Instruments hang under our vehicle's hull, and this part carries them; 20 a year. Zero is the underside of the lower deck, on the vehicle's axis; x runs fore and aft.

- Deck: two M6 bolts at x = ±312.
- Hull: bulges down between them, radius 267 at deck level, to a flat floor at 24 mm. Two beads go down to 36 mm, starting 31 mm either side of the centre line.
- Modem and sounder: fastened from above at x = ±150, each by two M4 screws 28 mm apart along x.
- Customer's instrument: four M6 holes on 100 x 28 mm, long side along x, centred below. It weighs 5 kg, so 50 N.

The hull must not be touched or scratched. People reach under here with bare hands to lift the vehicle. Fresh and salt water.

One strap from bolt to bolt keeps the load off the hull. It is laser-cut from 5052 aluminium, which bends well and stands sea water once anodised.

It is 50 mm wide, to pass between the beads. At each end it drops 33 mm at 45°, which leaves 9 mm under the floor. The bends have an inside radius of 16 mm, twice the thickness, so that the sheet doesn't crack there. The sensor screws are countersunk, so no head stands up toward the hull; at M4 x 16 they reach 8 mm into the sensors.

The instrument hangs on four pressed-in M6 x 25 studs, which stand 17 mm below the strap. There the moment is 25 x 262 = 6,550 N mm, and two 6 mm holes leave 38 mm of width. At 8 mm thickness that gives 16 MPa, about a tenth of yield. With its ends free to tilt it would sag 1.6 mm, which I accept because it sags away from the hull.

Hands that lift by the strap bend it the other way, and they set its thickness. The vehicle's 15 kg, taken as 150 N at the middle, would bend a 4 mm strap up by 150 x 624³ / (48 x 70,000 x 267) = 41 mm, and 33 N would already close the 9 mm gap. At 8 mm it is eight times as stiff: it bends up 5 mm and stays 4 mm clear. The moment at the studs is then 75 x 262 = 19,650 N mm, which gives 48 MPa, a quarter of yield.

For the hands, corners are rounded to 8 mm and cut edges chamfered 0.4 mm on both faces.

The model, in OpenSCAD:

```openscad
// Keel strap. Zero is the underside of its middle, 41 mm below the underside of the lower deck; z runs up.

$fn = 96;
eps = 0.01;

TIE_R = 312;
CLEAR_M4 = 4.5;  // ISO 273 medium
CLEAR_M6 = 6.6;
SINK_M4 = 8.96;
LUG_R = 13;
KEEL_T = 8;  // at 4, hands that lift the vehicle by the strap would bend it up against the hull
KEEL_BEND_R = 16;  // inside
KEEL_W = 50;
KEEL_KNEE = 292;
KEEL_DROP = 33;
KEEL_CORNER_R = 8;
KEEL_CHAMFER = 0.4;
KEEL_SENSORS = [150, -150];
SENSOR_SCREW_X = 14;
PAYLOAD_STUDS = [for (x = [-50, 50], y = [-14, 14]) [x, y]];

KEEL_SCREWS = [for (x = KEEL_SENSORS, side = [-1, 1]) x + side * SENSOR_SCREW_X];

KEEL_ANGLE = 45;
KEEL_FOOT = KEEL_KNEE - KEEL_DROP;
KEEL_END = TIE_R + LUG_R;
MID_R = KEEL_BEND_R + KEEL_T / 2;
SETBACK = MID_R * tan(KEEL_ANGLE / 2);  // from a corner of the middle line to the start of its bend

// Hands reach under the hull to lift it: the cut edges are chamfered all round, on both faces
module section() {
    hull() {
        square([KEEL_T - 2 * KEEL_CHAMFER, KEEL_W], center = true);
        square([KEEL_T, KEEL_W - 2 * KEEL_CHAMFER], center = true);
    }
}

// A straight length of strap along x, centred
module bar(length) {
    rotate([0, 90, 0])
        linear_extrude(length, center = true)
            section();
}

// A bend about the y axis, from the angle start on
module bend(start) {
    rotate([90, 0, 0])
        rotate([0, 0, start])
            rotate_extrude(angle = KEEL_ANGLE)
                translate([MID_R, 0])
                    section();
}

module corner() {
    hull() {
        cylinder(r = KEEL_CORNER_R - KEEL_CHAMFER, h = KEEL_T, center = true);
        cylinder(r = KEEL_CORNER_R, h = KEEL_T - 2 * KEEL_CHAMFER, center = true);
    }
}

// One raised end, about the height of the middle line
module arm() {
    translate([KEEL_FOOT - SETBACK, 0, MID_R])
        bend(-90);
    translate([(KEEL_FOOT + KEEL_KNEE) / 2, 0, KEEL_DROP / 2])
        rotate([0, -KEEL_ANGLE, 0])
            bar(KEEL_DROP / sin(KEEL_ANGLE) - 2 * SETBACK + 2 * eps);
    translate([KEEL_KNEE + SETBACK, 0, KEEL_DROP - MID_R])
        bend(90);
    translate([0, 0, KEEL_DROP])
        hull() {
            translate([KEEL_KNEE + SETBACK, 0, 0])
                bar(2 * eps);
            for (side = [-1, 1])
                translate([KEEL_END - KEEL_CORNER_R, side * (KEEL_W / 2 - KEEL_CORNER_R), 0])
                    corner();
        }
}

module hole(r) {
    translate([0, 0, -1])
        cylinder(r = r, h = KEEL_DROP + KEEL_T + 2);
}

difference() {
    translate([0, 0, KEEL_T / 2])
        union() {
            bar(2 * (KEEL_FOOT - SETBACK + eps));
            arm();
            mirror([1, 0, 0]) arm();
        }

    for (x = [-TIE_R, TIE_R])
        translate([x, 0, 0])
            hole(CLEAR_M6 / 2 + 0.2);

    for (x = KEEL_SCREWS)
        translate([x, 0, 0]) {
            hole(CLEAR_M4 / 2);
            // no head stands up toward the hull
            translate([0, 0, KEEL_T - SINK_M4 / 2])
                cylinder(r1 = 0, r2 = SINK_M4 / 2 + eps, h = SINK_M4 / 2 + eps);
        }

    for (p = PAYLOAD_STUDS)
        translate(p)
            hole(6 / 2);
}
```
